This piece under a washing aircraft carries a 2 kg battery on top, a 0.65 kg converter below and the power cable's hanging eye, which may see 100 N. From its centre, x right and y forward, four leg brackets take M4 bolts at (±139, ±105) mm; their 25.5 mm collars stand round the legs at (±166, ±105). Cage walls bolt on with M3 at (±70, ±50) and (±50, 70), and the cage's rear door stands in it by two tabs at x = ±30, y = -81. The battery, 76 × 126 mm at (0, -4), is held by two 20 mm belts. The converter's M3 posts are at (±44, 4) and (±44, 104), the M5 eye at (50, -55), an M3 earth stud, which earths the plate and through it the cage and frame, at (-112, 54). A 34 × 16 mm cable grommet sits at (96, 56), its long side square to the line from the centre. Screws above at (±109, ±76) must be reachable from below. Make 60 a year.

Every neighbour meets this piece on a flat face, so it is a flat plate with cut-outs: 2 mm 6061-T6, laser-cut and anodised. It needs no bends, and all hole positions come from one cut. It weighs about 0.4 kg. Anodised all over, though, it would give the earth stud no sure path to the cage and frame, because the film insulates. So 10 mm circles on the underside, round the stud's hole and the six wall screws' holes, are masked before anodising and then given a conductive conversion coat. The earth lead's 7 mm tag and the screws' 5.7 mm heads press on these bare spots, and the screws carry the earth into the nuts pressed into the cage walls. The frame's deck above the cage is anodised too, so its designer is asked for the same 10 mm bare circles on its top, round the six screws that hold the walls there. With all screws tight, the stud must read under 0.1 Ω to the cage walls and to the deck; varnish over the spots then keeps the wash water out.

The plate is 352 × 236 mm overall. Its corners are cut back to x = ±150 mm, where the leg collars stand, and it widens to ±176 mm between the legs. Each wing has an 80 × 16 mm slot.

Four slots, two in front of the battery and two behind it, let the belts loop under the plate. Two more slots at the rear take the door's tabs, so the door needs no screws at its foot. The converter's posts and the wall screws share the plate without touching the battery's area.

Four 8 mm holes let a driver through to the screws above, so the tray stays in place when the cover comes off.

CAD program (CadQuery, mm):

```python
"""Tray."""

from math import cos, radians, sin, tan
import cadquery as cq

CLEAR = {3: 3.4, 4: 4.5, 5: 5.5}  # clearance holes
THIN = 2
CLINCH_HOLE = 4.2
DRIVER_HOLE = 8
SHELL_SCREWS = [(sx * x, sy * y) for x, y in ((109, 76), (48, 154)) for sx in (1, -1) for sy in (1, -1)]
TRACK = 536
LEG_Y = 105
SPLAY = 20
SHELF_BOLT = -27
SKID_CAP_D = 40
SKID_Z = SKID_CAP_D / 2
TRAY_Z, TRAY_X, TRAY_Y, WING_X, WING_Y, WING_SLOT = 300, 150, 118, 176, 88, (146, 16, 80)
CAGE_HALF = 80
SHEET_T = 1.5
CAGE_BOLTS = (50, 70)
LEAD_R = 111
LEAD_ANGLE = 30
GROMMET = (16, 34, 3)
DOOR_TAB = (30, 16, 3)
DOOR_SLOT = 3
BATTERY = (76, 126, 102)
BATTERY_Y = -4
BELT_X = 20
BELT = (20, 1.5)
CONVERTER_Y = 54
CONVERTER_HOLES = (88, 100)
EARTH_AT = (-112, CONVERTER_Y)
EARTH_STUD = (3, 8)
EYE_AT = (50, -55)


def polar(angle, r, across=0):
    """The point r out along a ray, and `across` to its left."""
    a = radians(angle)
    return r * cos(a) - across * sin(a), r * sin(a) + across * cos(a)


def leg_x(z):
    return TRACK / 2 - (z - SKID_Z) * tan(radians(SPLAY))


def cage_holes():
    return [polar(a, CAGE_BOLTS[1], s * CAGE_BOLTS[0]) for a in (0, 90, 180) for s in (1, -1)]


SHELF_HOLES = [(sx * (leg_x(TRAY_Z) + SHELF_BOLT), sy * LEG_Y) for sx in (1, -1) for sy in (1, -1)]
CONVERTER_POSTS = [(sx * CONVERTER_HOLES[0] / 2, CONVERTER_Y + sy * CONVERTER_HOLES[1] / 2) for sx in (1, -1) for sy in (1, -1)]
BELT_SLOTS = [(sx * BELT_X, BATTERY_Y + sy * (BATTERY[1] + BELT[1]) / 2) for sx in (1, -1) for sy in (1, -1)]
DOOR_SLOTS = [(sx * DOOR_TAB[0], -CAGE_HALF - SHEET_T / 2) for sx in (1, -1)]


def inner_corner(edge):
    """Whether an edge stands where a wing meets the tray's side."""
    c = edge.Center()
    return abs(abs(c.x) - TRAY_X) < 1e-3 and abs(abs(c.y) - WING_Y) < 1e-3


wings = cq.Workplane("XY").box(2 * WING_X, 2 * WING_Y, THIN, centered=(True, True, False)).edges("|Z").fillet(8)

grommet = (
    cq.Workplane("XY")
    .transformed(rotate=(0, 0, LEAD_ANGLE))
    .center(LEAD_R, 0)
    .box(GROMMET[0], GROMMET[1], 3 * THIN)
    .edges("|Z")
    .fillet(GROMMET[2])
)

# Anodised, but for 10 mm circles on the underside (z = 0) round the earth stud's hole and the six cage holes: masked, then conversion-coated to conduct.
tray = (
    cq.Workplane("XY")
    .box(2 * TRAY_X, 2 * TRAY_Y, THIN, centered=(True, True, False))
    .edges("|Z")
    .fillet(6)
    .union(wings)
    .edges("|Z")
    .filter(inner_corner)
    .fillet(3)
    .cut(grommet)
    .faces(">Z")
    .workplane(origin=(0, 0, 0))
    .pushPoints([(WING_SLOT[0], 0), (-WING_SLOT[0], 0)])
    .slot2D(WING_SLOT[2], WING_SLOT[1], 90)
    .cutThruAll()
    .pushPoints(BELT_SLOTS)
    .slot2D(BELT[0] + 5, 2 * BELT[1])
    .cutThruAll()
    .pushPoints(DOOR_SLOTS)
    .slot2D(DOOR_TAB[1] + DOOR_SLOT, DOOR_SLOT)
    .cutThruAll()
)
for d, spots in ((CLEAR[3], cage_holes()), (CLEAR[4], SHELF_HOLES), (CLEAR[5], [EYE_AT]), (CLINCH_HOLE, CONVERTER_POSTS), (EARTH_STUD[0], [EARTH_AT]), (DRIVER_HOLE, SHELL_SCREWS[:4])):
    tray = tray.pushPoints(spots).hole(d)

result = tray
```
